A link that curls a prosthetic finger pivots on this part at its fixed end, beside the knuckle.

- Two aluminium ears, each 1.25 mm thick and 2.7 mm apart, hold it. Their ends have a radius of 2.6 mm round its axis, and can be bored to suit.
- Between them turns the link's bronze eye, 2.5 mm thick, with a 3.1 mm hole, greased.
- The finger's cheek sweeps past 0.1 mm outside one ear, so nothing may stand out there. Before the finger is fitted, that side is open for assembly.
- The far ear's outer face is open too until the finger is fitted. After that, neither ear can be reached with a tool.
- Load: 620 N from the link, reversing to nothing at each grip.
- It must not work loose or drift in either direction.
- Fifteen are needed a year.

Beside the cheek there is no room for a head, clip or nut, so the pin has to hold itself there. I give it a step. The first 3.95 mm are 3.01 mm across and fill the near ear and the link's slot; the last 1.25 mm are 2.51 mm across and fill the far ear. With the ears reamed to 2.99 and 2.49 mm, both ends are pressed in, with an anvil behind the far ear, which would bend otherwise. The step meets the far ear and stops the pin inward. Outward, the finger's cheek shuts it in. At 5.2 mm overall it ends flush on both sides.

Half of 620 N presses each ear. Chamfers leave 1.15 mm of the pin bearing in each, at about 90 MPa on the 3 mm end and 108 on the 2.5 mm end. The pin itself bends to about 150 MPa.

The bronze eye rubs on the large diameter, so the pin is 42CrMo4, turned oversize, hardened and ground. The eye keeps 0.09 mm of play. A plain 3 mm pin would carry the load too, but only its press fit would stop it inward.

Both ends are 0.02 mm larger than their holes, and sharp edges would shave the ears. So tip and step have a chamfer of 0.1 mm as a lead-in, stoned smooth where it meets the ground diameter, and the back edge is broken alike. No more is needed, for the near ear already guides the pin when its tip meets the far one. The step keeps a face 0.15 mm wide to stop on.

CAD program (build123d, mm):

```python
"""Anchor pin. Pressed into both ears; its shoulder stops it inward, the finger's cheek outward.

z = 0 is the middle of the finger's width; the pin runs from z = -4.9, the near ear's outer face, to 0.3."""

from build123d import *

PLAY = 0.1
EDGE = 0.3
DOWEL = 0.01
FORK_GAP = 5
CURL_Z = -3.55
CURL_T = 2.5
CURL_PIN = 3
ANCHOR_TIP = 2.5
PIN_EDGE = 0.1  # lead-in of tip and step, which are pressed in


def shape(points, r=0):
    with BuildSketch() as sketch:
        Polygon(*points, align=None)
        if r:
            fillet(sketch.vertices(), r)
    return sketch.sketch


def spun(points, mode=Mode.ADD):
    return revolve(Plane.XZ * shape(points), Axis.Z, mode=mode)


def contour(steps, side, edge=EDGE):
    """(r, z) along turned steps, outside corners chamfered by edge (0 leaves them sharp); side is 1 on a shaft, -1 in a bore."""
    points = []
    for k, (d, z0, z1) in enumerate(steps):
        drops = [side * (d - steps[j][0]) / 2 if 0 <= j < len(steps) else 1 for j in (k - 1, k + 1)]
        first, last = (edge if drop > edge else 0 for drop in drops)
        points += [(d / 2 - side * first, z0), (d / 2, z0 + first), (d / 2, z1 - last), (d / 2 - side * last, z1)]
    return list(dict.fromkeys(points))


def turned(outside, inside=(), edge=EDGE):
    spun([(0, outside[0][1]), *contour(outside, 1, edge), (0, outside[-1][2])])
    if inside:
        bore = contour(inside, -1, edge)
        if edge and inside[0][1] > outside[0][1]:  # a blind bore has a plain floor
            bore[:2] = [(inside[0][0] / 2, inside[0][1])]
        spun([(0, inside[0][1]), *bore, (0, inside[-1][2])], Mode.SUBTRACT)


TONGUE, CLEVIS = (PLAY - FORK_GAP, FORK_GAP - PLAY), (CURL_Z - PLAY, CURL_Z + CURL_T + PLAY)  # z of the knuckle's faces between the finger's cheeks, and of the slot between the ears
EAR_Z = sum(CLEVIS) - TONGUE[0]
ANCHOR_PIN = [(CURL_PIN + DOWEL, TONGUE[0], CLEVIS[1]), (ANCHOR_TIP + DOWEL, CLEVIS[1], EAR_Z)]

with BuildPart() as pin:
    turned(ANCHOR_PIN, edge=PIN_EDGE)

result = pin.part
```
